Between a toy drone's camera housing and the flat door it hangs from, a lid must close the housing and keep its contents in place in rough landings. Heights are from the floor and y runs rearward from the craft's middle: the housing's rim lies at 24.4, 14.6 mm wide from y = −19 to 26 with 1 mm walls, and the underside of the door, which is 1.1 mm thick, at 26.5, with 1.8 mm locating holes at y = −16 and 22 and two 1.4 mm screws passing through at y = −8.2 and 9. Below, a circuit board's top is at 21.8, a camera module's back at y = −14.7 up to height 21.4, and an 11 mm wide memory card leaves through an 11.4 mm wide gap in the rear wall with its top at 20.4; three 0.6 mm wires enter on the −x side at y = 9, and 200,000 lids are needed yearly.

One moulding can close, clamp and locate at the same time, so the camera needs no screws beyond the two that hang it. ABS suits a small stiff cover; its top is 1.15 mm thick.

Two sleeves round the screws reach down to the board's top, so tightening the screws clamps the board as well as the lid. A finger behind the module keeps it from sliding back. At the rear a lintel drops into the housing's gap and stops 0.2 mm above the card, which finishes the slot.

Four ears reach 1.3 mm into the housing with 0.1 mm of play on each side and chamfered tips, so the lid finds its place. On top, two 1.6 mm pegs do the same in the door's holes, and stand 0.9 mm high.

The wires leave through a notch in the −x edge. A notch 0.6 mm high, as high as the wires, only touches them, and a tug reaches the solder. So it is 0.5 mm high, and the closed lid squeezes the wires by 0.1 mm and grips them.

The model, in build123d:

```python
"""Camera lid."""

import functools
import math
from build123d import *

BELLY = 26.5
WALL = 0.9
DRAFT = 0.7  # degrees, on the sleeves, the finger and the lintel
LEAD_IN = 0.4
CLEAR_D = 1.8
EAR_H = 1.3
BOARD_T = 0.8
WIRE_D = 0.6
WIRE_PINCH = 0.1  # the closed lid squeezes the wires by this much
CAMERA_W = 14.6
CAMERA_FRONT = -19
CAMERA_BACK = 26
CAMERA_SEAM = 24.4
EYE_Z = 18.9
CAMERA_WALL = 1
LID_T = 1.15
SENSOR_L = 3
LID_EAR_YS, LID_EAR_L, LID_PLAY, LID_PEG_YS, LID_PEG_D = (-14, 20), 3, 0.1, (-16, 22), 1.6
CAMERA_SCREW_YS = (-8.2, 9)
CAMERA_BOARD_Z = 21
CAMERA_LEAD_Y = 9
CARD_W = 11
CARD_T = 0.7
CARD_Z = 20.4
CARD_SLOT_PLAY = 0.2


def boss(d, foot, tip):
    """A drafted boss or core pin, d across at its tip, between two heights."""
    root = d / 2 + abs(tip - foot) * math.tan(math.radians(DRAFT))
    return Solid.make_cone(root, d / 2, abs(tip - foot), Plane((0, 0, foot), z_dir=(0, 0, tip - foot)))


def rod(d, z0, z1):
    return Solid.make_cylinder(d / 2, abs(z1 - z0), Plane.XY.offset(min(z0, z1)))


def block(x0, x1, y0, y1, z0, z1):
    return Solid.make_box(abs(x1 - x0), abs(y1 - y0), abs(z1 - z0), Plane((min(x0, x1), min(y0, y1), min(z0, z1))))


def drafted_block(x0, x1, y0, y1, foot, tip, draft=DRAFT):
    """A block with these sizes at its tip, which widens to its foot."""
    more = abs(tip - foot) * math.tan(math.radians(draft))
    return Solid.make_loft([Wire.make_polygon([(x0 - m, y0 - m, z), (x1 + m, y0 - m, z), (x1 + m, y1 + m, z), (x0 - m, y1 + m, z)])
                            for m, z in ((more, foot), (0, tip))], ruled=True)


CAMERA_BOARD_TOP = CAMERA_BOARD_Z + BOARD_T
SENSOR_Y = CAMERA_FRONT + CAMERA_WALL + 0.3  # front of the camera module's block
CARD_SLOT = (CARD_Z - CARD_T - CARD_SLOT_PLAY, CARD_Z + CARD_SLOT_PLAY)  # sill in the case, lintel on the lid


def card_lead_in():
    sill, lintel = CARD_SLOT
    inner, outer = CAMERA_BACK - 0.5, CAMERA_BACK + 0.1
    with BuildPart() as mouth:
        with BuildSketch(Plane.YZ):
            Polygon((inner, sill), (outer, sill - 0.6), (outer, lintel + 0.6), (inner, lintel), align=None)
        extrude(amount=CARD_W / 2 + CARD_SLOT_PLAY, both=True)
    return mouth.part


@functools.cache
def make_camera_lid():
    ceiling, ear = BELLY - LID_T, CAMERA_W / 2 - CAMERA_WALL - LID_PLAY
    with BuildPart() as lid:
        with BuildSketch(Plane.XY.offset(CAMERA_SEAM)):
            with Locations((0, (CAMERA_FRONT + CAMERA_BACK) / 2)):
                RectangleRounded(CAMERA_W, CAMERA_BACK - CAMERA_FRONT, 1.3)
        extrude(amount=BELLY - CAMERA_SEAM)
        with BuildSketch(Plane.XY.offset(CAMERA_SEAM)):
            with Locations((0, (CAMERA_FRONT + CAMERA_BACK) / 2)):
                RectangleRounded(CAMERA_W - 2 * CAMERA_WALL, CAMERA_BACK - CAMERA_FRONT - 2 * CAMERA_WALL, 0.3)
        extrude(amount=ceiling - CAMERA_SEAM, mode=Mode.SUBTRACT)
        back = SENSOR_Y + SENSOR_L
        add(drafted_block(-1.5, 1.5, back, back + CAMERA_WALL, ceiling, EYE_Z + 1))  # holds the module against its seat
        lintel = CARD_W / 2 + CARD_SLOT_PLAY - LID_PLAY
        add(drafted_block(-lintel, lintel, CAMERA_BACK - CAMERA_WALL - 0.1, CAMERA_BACK - 0.15, ceiling, CARD_SLOT[1]))  # closes the case over the card
        add(card_lead_in(), mode=Mode.SUBTRACT)
        with BuildSketch(*[Plane.XZ.offset(-y) for y in LID_EAR_YS]):  # ears that locate it in the case
            for side in (1, -1):
                outline = [(ear - LID_T, ceiling), (ear - LID_T, CAMERA_SEAM - EAR_H), (ear - LEAD_IN, CAMERA_SEAM - EAR_H), (ear, CAMERA_SEAM - EAR_H + 2 * LEAD_IN),
                           (ear, CAMERA_SEAM), (ear + CAMERA_WALL / 2, CAMERA_SEAM), (ear + CAMERA_WALL / 2, ceiling)]
                Polygon(*[(side * x, z) for x, z in outline][::side], align=None)
        extrude(amount=LID_EAR_L / 2, both=True)
        with Locations(*[(0, y) for y in LID_PEG_YS]):  # pegs that locate it on the door
            add(rod(LID_PEG_D, BELLY, BELLY + WALL))
        chamfer(lid.edges().group_by(Axis.Z)[-1], 0.3)
        with Locations(*[(0, y) for y in CAMERA_SCREW_YS]):
            add(boss(CLEAR_D + 2 * CAMERA_WALL, ceiling, CAMERA_BOARD_TOP))
            add(rod(CLEAR_D, CAMERA_BOARD_TOP, BELLY), mode=Mode.SUBTRACT)
        add(block(-CAMERA_W, -CAMERA_W / 2 + CAMERA_WALL, CAMERA_LEAD_Y - 2, CAMERA_LEAD_Y + 2, CAMERA_SEAM, CAMERA_SEAM + WIRE_D - WIRE_PINCH), mode=Mode.SUBTRACT)  # grips the wires
    return lid.part


result = make_camera_lid()
```
